- The crosspiece at the stern of a small airboat, styled as a toothbrush; it carries two floats.
- Datum: the crossing point on the spine below, whose flat falls 13.5° aft.
- Spine: a tenon 5 mm fore and aft, 6 mm across and 3 mm high stands on that flat, centred 0.6 mm ahead.
- Mast: two legs of 2 mm wire, 13.7 mm apart with their centres 1.6 mm down, run fore and aft under the crosspiece, turn up close behind it in a bend of 5 mm radius, and must be held down.
- Float caps: cones 21.4 mm across at the end, widening 8° a side, 14 mm long. Their ends lie 40.8 mm to each side, 2 mm aft and 16.5 mm down, axes pointing outwards and 18° down. A stopper's head, 20 mm across, stands 1.6 mm out of each end.
- Propellers: 55 mm discs, centred 30 mm to each side, 31.8 mm up and 6 mm ahead.
- A coloured end pad is glued to the port end.
- Load: one float pushed under, 1.5 N upwards at 96 mm.
- Wet use; yearly need, one.

The floats sit low and the propellers sweep close above, so the brush arches: its middle line drops about 7 mm from the crossing to the float caps. That moves it away from the blade tips and down onto the caps, which bed in two conical saddles.

It is sintered in PA12, lying flat, because a single piece with saddles, mortise and grooves pays for no mould.

Underneath, a flat and a mortise with 0.15 mm of glue room take the spine's tenon. Two grooves for 2.1 mm close over the mast's legs. A submerged float gives 1.5 N × 96 mm = 144 N·mm at the middle. Even if only the 3 mm above the mortise counts, that is about 15 MPa, against about 45 MPa for the material.

The port end is cut to a flat face with a 3 mm peg, which locates the pad and adds glue area.

The part in build123d (millimetres):

```python
"""Cross brush, in the boat's axes: x aft, y to starboard, z up from the table. The crossing point, the brief's datum, is at (-10, 0, 63.2)."""

import functools
import math
from build123d import *

BRUSH_FULLNESS = 2.5  # 2 is an ellipse
CROSS_ROWS = [  # along y, angled head to tail
    (-88, 10, 47.6, 1.6, 1.4), (-87, 9.4, 48, 4.2, 3.6), (-83, 6.8, 50.2, 7.4, 5.6), (-74, 1.6, 54.2, 10, 7),
    (-62, -5, 57.2, 11, 7.4), (-48, -8.5, 58.8, 12, 8), (-25, -9, 62, 11, 7.4), (0, -10, 66, 10, 7),
    (25, -9, 62, 11, 7.4), (48, -8.5, 58.8, 12, 8), (66, -7.5, 58, 12, 8), (76, -7, 58, 9.5, 6.6),
    (80, -6.8, 58, 5.5, 4), (81, -6.8, 58, 1.6, 1.4)]
HEAD_SLOPE = 13.5
CROSSING = Plane((-10, 0, 63.2), x_dir=(math.cos(math.radians(HEAD_SLOPE)), 0, -math.sin(math.radians(HEAD_SLOPE))),
                 z_dir=(math.sin(math.radians(HEAD_SLOPE)), 0, math.cos(math.radians(HEAD_SLOPE))))
CROSSING_FLAT, FLAT_DEPTH = (16, 11), 3  # flats where the brushes cross
TENON, TENON_HIGH, TENON_AT, TENON_GAP = (5, 6), 3, -0.6, 0.15  # on the spine's flat, glued into the cross brush
MAST_SEAT_D = 2.1  # grooves over the spine's neck and under the cross brush locate the mast's foot
PAD_FROM = 2.6  # the blue pad covers the cross brush's head aft of this x
PAD_PEG_D = 3
PAD_PEG_FROM = (0, -71.3, 55.1)
PAD_PEG_TO = (5.2, -80.3, 51.5)
PRINT_GAP = 0.1
LEAD_IN_CHAMFER = 0.3
CAP_TAPER = 8
CAP_END_R = 10.7
STERN_CAP_LENGTH = 14
STOPPER_HEAD = 1.6
DISC_D = 86
DISC_THICK = 40
DISC_Z = 58
DISC_X, DISC_LEAN, DISC_DROOP = -8, 28, 18
DISC_Y = 96  # one disc to each side keeps the boat upright
MAST_LEG = [  # from the bight over the spine's neck to the side of the frame's body; y is to either side
    (-24.5, 7.3, 67.6, 3.6), (-14.6, 6.8, 61.6, 6), (-3.7, 6.9, 61.5, 5), (-2.2, 8.2, 81.5, 30),
    (-3.2, 10.8, 93.4, 10), (3.6, 20.5, 105.4, 5), (-6.1, 24.4, 121.3, 15)]


def sin(degrees):
    return math.sin(math.radians(degrees))


def cos(degrees):
    return math.cos(math.radians(degrees))


def tan(degrees):
    return math.tan(math.radians(degrees))


UP = (Align.CENTER, Align.CENTER, Align.MIN)
DISC_UPRIGHT = cos(DISC_LEAN) * cos(DISC_DROOP)
DISC_HEIGHT = math.hypot(DISC_THICK * DISC_UPRIGHT, DISC_D * math.sqrt(1 - DISC_UPRIGHT**2)) / 2  # it rests on the table
STERN = {side: Pos(DISC_X, -side * DISC_Y, DISC_HEIGHT) * Rot(side * DISC_DROOP, 0, 0) * Rot(0, DISC_LEAN, 0) * Rot(side * 90, 0, 0) * Pos(0, 0, -DISC_Z)
         for side in (1, -1)}


def evenly(rows, count):
    """Rows at even steps, on curves that pass through the given rows and never overshoot them."""
    steps = [math.dist(a, b) for a, b in zip(rows, rows[1:])]
    rates = [[(v - u) / h for u, v in zip(a, b)] for a, b, h in zip(rows, rows[1:], steps)]
    slopes = [rates[0], *([2 * p * q / (p + q) if p * q > 0 else 0 for p, q in zip(a, b)] for a, b in zip(rates, rates[1:])), rates[-1]]
    out = []
    for i in range(count):
        s, k = i * sum(steps) / (count - 1), 0
        while k < len(steps) - 1 and s > steps[k]:
            s, k = s - steps[k], k + 1
        t, h = s / steps[k], steps[k]
        out.append([(1 + 2 * t) * (1 - t) ** 2 * a + t * (1 - t) ** 2 * h * p + t * t * (3 - 2 * t) * b + t * t * (t - 1) * h * q
                    for a, b, p, q in zip(rows[k], rows[k + 1], slopes[k], slopes[k + 1])])
    return out


def oval(plane, half_width, above, below, fullness=2, count=16):
    """A smooth section that reaches above and below the plane's x axis by different amounts."""
    points = []
    for k in range(count):
        c, s = cos(360 * k / count - 90), sin(360 * k / count - 90)
        r = (abs(c) ** fullness + abs(s) ** fullness) ** (-1 / fullness)
        points.append(plane.from_local_coords((half_width * r * c, (above if s > 0 else below) * r * s)))
    return Face(Wire([Edge.make_spline(points, periodic=True, parameters=list(range(count + 1)))]))


def bends(corners):
    """For each corner (x, y, z, radius) of a run of wire: where its bend starts, its middle, where it ends, its angle and radius."""
    points, out = [Vector(c[:3]) for c in corners], []
    for before, here, after, corner in zip(points, points[1:], points[2:], corners[1:]):
        inward, outward = (here - before).normalized(), (after - here).normalized()
        angle, radius = inward.get_angle(outward), corner[3]
        reach = radius * tan(angle / 2)
        middle = here + (outward - inward).normalized() * radius * (1 / cos(angle / 2) - 1)
        out.append((here - inward * reach, middle, here + outward * reach, angle, radius))
    return out


def run(corners):
    """Straights and arcs through the corners."""
    edges, last = [], Vector(corners[0][:3])
    for start, middle, end, _, _ in bends(corners):
        if (start - last).length > 1e-4:
            edges.append(Edge.make_line(last, start))
        edges.append(Edge.make_three_point_arc(start, middle, end))
        last = end
    if (Vector(corners[-1][:3]) - last).length > 1e-4:
        edges.append(Edge.make_line(last, corners[-1][:3]))
    return Wire(edges)


def bent_wire(corners, diameter):
    path = run(corners)
    with BuildPart() as wire:
        with BuildSketch(Plane(path @ 0, z_dir=path % 0)):
            Circle(diameter / 2)
        sweep(path=path)
    return wire.part


@functools.cache
def cross_skin():
    sections = [oval(Plane((x, y, z), x_dir=(-1, 0, 0), z_dir=(0, 1, 0)), w / 2, d / 2, d / 2, BRUSH_FULLNESS) for y, x, z, w, d in evenly(CROSS_ROWS, 48)]
    with BuildPart() as skin:
        loft(sections)
    return skin.part


def cap_saddle(place, length):
    """The room that a cap takes in the brush above it."""
    start = -STOPPER_HEAD - PRINT_GAP
    end = length + 1
    with BuildPart() as saddle:
        with Locations(place * Pos(0, 0, start)):
            Cone(CAP_END_R + start * tan(CAP_TAPER), CAP_END_R + end * tan(CAP_TAPER), end - start, align=UP)
    return saddle.part


def pad_peg(gap):
    along = Vector(PAD_PEG_TO) - Vector(PAD_PEG_FROM)
    with BuildPart() as peg:
        with BuildSketch(Plane(PAD_PEG_FROM, z_dir=along)):
            Circle(PAD_PEG_D / 2 + gap)
        extrude(amount=along.length + 2 * gap)
    return peg.part


def tenon(gap):
    """The tenon at the crossing, or with a gap its mortise."""
    with BuildPart() as block:
        with BuildSketch(CROSSING.offset(-TENON_HIGH / 2)):
            with Locations((TENON_AT, 0)):
                Rectangle(*(size + 2 * gap for size in TENON))
        extrude(amount=1.5 * TENON_HIGH + gap)
        chamfer(block.faces().sort_by(Axis(CROSSING.origin, CROSSING.z_dir))[-1].edges(), 2 * LEAD_IN_CHAMFER)
    return block.part


def mast_seat():
    foot = MAST_LEG[:4]
    return bent_wire([(x, -y, z, r) for x, y, z, r in foot[::-1]] + foot, MAST_SEAT_D)


skin, peg, saddles = cross_skin(), pad_peg(0), [cap_saddle(place, STERN_CAP_LENGTH) for place in STERN.values()]
seat, mortise = mast_seat(), tenon(TENON_GAP)
with BuildPart() as brush:
    add(skin)
    split(bisect_by=Plane.YZ.offset(PAD_FROM), keep=Keep.BOTTOM)
    add(peg)
    add(saddles, mode=Mode.SUBTRACT)
    with BuildSketch(CROSSING):
        Rectangle(*CROSSING_FLAT)
    extrude(amount=-FLAT_DEPTH, mode=Mode.SUBTRACT)
    add([seat, mortise], mode=Mode.SUBTRACT)

result = brush.part
```
